Inside a robot's wrist, a long shaft takes torque from a bevel gear to the hollow gear that turns the tool.

Distances run along the shaft from the wrist's bending axis, in mm.
- Bevel gear with shim: bore 10, from 9.5 to 18, with a 3 × 3 × 6 key and an M4 end screw.
- Needle bearings without inner rings: bore 12 from 19.5 to 32.5, and bore 15 from 124 to 137.
- Thrust washers, 1.45 to 1.5 thick, lie against the body's faces at 19.5 and 137.
- Output gear: 88 teeth, module 1, face 139 to 149, centre distance 54.
- Between the bearings the body has an 18 bore; past 137 it opens to 30, as far as 153.
- The shaft can enter only from the output end.
- 2.5 N m peak, both ways, 450 rpm, greased.
- 1,500 a year.

The needles roll on the shaft itself, so its surface must be hard. I choose 16MnCr5, case-hardened except at the thread, with both raceways ground.

A 54 mm centre distance leaves 20 teeth here. They are cut on the shaft, since a separate pinion would have little metal left round a bore. Peak tooth force is 2.5 / 0.010 = 250 N, about 250 / (10 × 0.32) = 78 MPa in bending. The teeth run from 138.6 to 150 and overlap the mating gear at both ends. Each is thinned by 0.05 mm for backlash.

Diameters grow from 10 through 12, 13 and 15 to the toothed end, so the shaft slides in from the output side. The 13 mm middle clears its bore by 2.5 mm and twists only about 0.05° at peak torque.

The 10 mm end has a keyway and an M4 thread, and stops 0.2 mm short so that the screw clamps the bevel gear. End play is at most 0.2 mm.

CAD program (CadQuery, mm):

```python
"""J6 side shaft."""

import math
import cadquery as cq

LEAD_IN = 0.3
TIGHT = 0.01
PITCH = {3: 0.5, 4: 0.7, 5: 0.8, 6: 1, 8: 1.25, 10: 1.5, 12: 1.75}
CORE = {3: 2.5, 4: 3.3, 5: 4.2, 6: 5, 8: 6.8, 10: 8.5, 12: 10.2}
T_PINION = 20
T_PINION_THIN = 0.05
MITRE_TOE = 9.5
MITRE_BACK = 18


def polar(r, angle):
    return r * math.cos(math.radians(angle)), r * math.sin(math.radians(angle))


def cylinder(d, start, end):
    return cq.Workplane("XY", origin=(0, 0, start)).circle(d / 2).extrude(end - start)


def gear(module, teeth, start, end, thin):
    """Involute spur teeth of 20 degrees, with a gap on +x."""
    pitch, angle = module * teeth / 2, math.radians(20)
    base, root, tip = pitch * math.cos(angle), pitch - 1.25 * module, pitch + module

    def flank(r, middle, side):
        roll = math.acos(min(base / r, 1))
        thick = (math.pi * module - 2 * thin) / (4 * pitch) + math.tan(angle) - angle - math.tan(roll) + roll
        return polar(r, middle + side * math.degrees(thick))

    outline = cq.Workplane("XY", origin=(0, 0, start)).moveTo(*flank(root, 180 / teeth, -1))
    for k in range(teeth):
        middle = (k + 0.5) * 360 / teeth
        if k:
            outline = outline.lineTo(*flank(root, middle, -1))
        outline = (
            outline.lineTo(*flank(base, middle, -1))
            .threePointArc(flank((base + tip) / 2, middle, -1), flank(tip, middle, -1))
            .lineTo(*flank(tip, middle, 1))
            .threePointArc(flank((base + tip) / 2, middle, 1), flank(base, middle, 1))
            .lineTo(*flank(root, middle, 1))
        )
    return outline.close().extrude(end - start)


def tapped(m, depth, z):
    """The room of a tapped hole that goes up from z, with its drill point."""
    core, drill = CORE[m] / 2, depth + 3 * PITCH[m]
    point = core * math.tan(math.radians(20))
    return (
        cq.Workplane("XZ")
        .polyline([
            (0, z),
            (m / 2, z),
            (m / 2, z + depth),
            (core, z + depth),
            (core, z + drill),
            (0, z + drill + point),
        ])
        .close()
        .revolve(360, (0, 0), (0, 1))
    )


def keyway(d, middle):
    """For a parallel key DIN 6885 A 3 x 3 x 6, on +x of a shaft."""
    return cq.Workplane("YZ", origin=(d / 2 - 1.8, 0, middle)).slot2D(6, 3, 90).extrude(1.8 + 1)


def tip(module, teeth):
    return module * (teeth + 2) - 0.1


PINION_AT = (138.6, 150)  # 0.2 of end play between thrust washers at their lower limit, 1.45
UPPER_RACE, LOWER_RACE = (12 - TIGHT, MITRE_BACK, 36), (15 - TIGHT, 121, PINION_AT[0])  # diameter, from, to
START = MITRE_TOE + 0.2

pinion = (
    cylinder(tip(1, T_PINION), *PINION_AT)
    .faces("<Z or >Z").edges().chamfer(LEAD_IN)
    .intersect(gear(1, T_PINION, *PINION_AT, T_PINION_THIN))
)

result = (
    cylinder(10 - TIGHT, START, MITRE_BACK).faces("<Z").edges().chamfer(LEAD_IN)
    .union(cylinder(*UPPER_RACE).faces("<Z").edges().chamfer(LEAD_IN))
    .union(cylinder(13, UPPER_RACE[2], LOWER_RACE[1]))
    .union(cylinder(*LOWER_RACE).faces("<Z").edges().chamfer(LEAD_IN))
    .union(pinion)
    .cut(tapped(4, 10.5, START))
    .cut(keyway(10, 14))
)
```
